Crew members change two of the robot's fuses through an opening in its deck. It needs a lid they can take off with one hex key and put back watertight.

With the opening's centre as datum, the opening is 134 × 154 mm. Round it the deck has eight M5 threads, at x −81, 0 and 81 and y −91, 0 and 91, without the centre. A 3 mm foam seal is squeezed to 2 mm on steel rings 16 mm across, one at each screw. The screws are M5 × 12 button heads, and the deck is 4 mm thick.

The lid may be stood on, and a metre of water may cover it. We make 60 a year.

A plain flat plate is enough: 186 × 206 mm, laser cut from 4 mm S235 and painted. It laps the opening by 26 mm on every side, which covers the seal and the 16 mm rings. The screws stand 12 mm in from the edge.

A metre of water presses with 0.01 MPa × 134 × 154 = 206 N over the opening. That pushes the lid down onto the steel rings, so the screws bear none of it. They hold the lid against the foam's push, and stand no more than 91 mm apart. The plate must stay flat between them, or the foam loses its squeeze there.

With 4 mm of lid and 2 mm of gap, the 12 mm screws reach 6 mm down, right through the deck's thread. That thread opens into the hull, so sealant goes on at each closing. The holes are 5.5 mm, so the lid drops on without fuss. Corners of 12 mm radius spare hands and sleeves.

CAD program (build123d, mm):

```python
"""Hatch."""

from functools import cache
from build123d import *

CLEAR = {3: 3.4, 4: 4.5, 5: 5.5, 6: 6.6, 8: 9, 10: 11, 12: 13.5}
SHEET = 4
HATCH = (186, 206)
HATCH_SCREWS = [(a * 81, b * 91) for a in (-1, 0, 1) for b in (-1, 0, 1) if a or b]


def flat_plate(size, radius):
    with BuildPart() as plate:
        with BuildSketch():
            RectangleRounded(*size[:2], radius)
        extrude(amount=size[2])
    return plate.part


@cache
def make_hatch():
    with BuildPart() as hatch:
        add(flat_plate((*HATCH, SHEET), 12))
        with Locations(*HATCH_SCREWS):
            Hole(CLEAR[5] / 2)
    return hatch.part


result = make_hatch()
```
